Two of these side members link the sheave of a 3000 kg hoist block to its hook; with 10 % overload each carries 16.2 kN in tension. From the sheave axle, which is 40 mm thick and held by a 58 mm round nut outside, the hook's 29.9 mm trunnion lies 217 mm below and must swing freely, two spacer pins with M6 screws lie 164 mm below and 36 mm to either side, and a nameplate takes 2.5 mm rivets 109 mm below and 30 mm to either side. A sheet cover, flat to 59 mm from the axle, is welded to the inner face, people handle the block by its edges, and 4000 are needed a year.

A flat link needs no tooling if it is laser-cut, so I use 8 mm S355 plate. The outline is a band drawn round two circles, 56 mm in radius at the axle and 45 mm round a point 4 mm above the trunnion. The narrowest section is beside the trunnion, where 59.6 x 8 mm carries 16.2 kN at 34 MPa. Bearing pressure in that hole is 67 MPa, and this, more than the tension, asks for the thickness. Both large holes are cut small and then bored, to 40.1 and 30 mm, because a laser-cut wall is too rough for a swinging trunnion and the two cheeks must match. The 2.5 mm rivet holes are drilled, since a laser can't cut so small a hole through 8 mm plate true enough to grip a rivet. The head stays within the flat of the cover, so the weld there has no gap to fill. The outline's edges are still to be broken on both sides for the hands that hold it.

The part in build123d (millimetres):

```python
"""Cheek."""

from math import acos, atan2, cos, degrees, hypot, radians, sin
from build123d import *

CUT = Mode.SUBTRACT
DRIVE_RIVET_D = 2.5
MAIN = (0, 0)
CHEEK_T = 8
CHEEK_BORE = 40.1
CHEEK_HEAD_R = 56
CHEEK_FOOT_R = 45
CHEEK_L = 213
TRUNNION_D = 30
CROSSHEAD_DROP = 217
TIE_PINS, OVAL_DROP, OVAL_RIVETS = [(-36, -164), (36, -164)], 109, [(-30, 0), (30, 0)]


def polar(r, angle):
    return r * cos(radians(angle)), r * sin(radians(angle))


def wrapped(*circles):
    """The outline of a band drawn tight round circles (x, y, radius), listed anticlockwise."""
    pairs = list(zip(circles, circles[1:] + circles[:1]))
    normals = [degrees(atan2(b[1] - a[1], b[0] - a[0]) - acos((a[2] - b[2]) / hypot(b[0] - a[0], b[1] - a[1]))) for a, b in pairs]

    def on(circle, angle):
        return Vector(*circle[:2]) + Vector(*polar(circle[2], angle))

    with BuildSketch(mode=Mode.PRIVATE) as sketch:
        with BuildLine():
            for k, (a, b) in enumerate(pairs):
                before, after = normals[k - 1], normals[k]
                ThreePointArc(on(a, before), on(a, before + (after - before) % 360 / 2), on(a, after))
                Line(on(a, after), on(b, after))
        make_face()
    return sketch.sketch


def boss(d, start, end, at=(MAIN,), mode=Mode.ADD):
    """Round bosses between two stations, at points or places."""
    with Locations(*at), Locations((0, 0, (start + end) / 2)):
        Cylinder(d / 2, end - start, mode=mode)


def bore(d, start, end, at=(MAIN,)):
    boss(d, start, end, at, CUT)


with BuildPart() as part:
    extrude(wrapped((0, 0, CHEEK_HEAD_R), (0, -CHEEK_L, CHEEK_FOOT_R)), CHEEK_T)
    bore(CHEEK_BORE, 0, CHEEK_T)
    bore(TRUNNION_D, 0, CHEEK_T, [(0, -CROSSHEAD_DROP)])
    bore(6.6, 0, CHEEK_T, TIE_PINS)
    bore(DRIVE_RIVET_D, 0, CHEEK_T, [(x, y - OVAL_DROP) for x, y in OVAL_RIVETS])

result = part.part
```
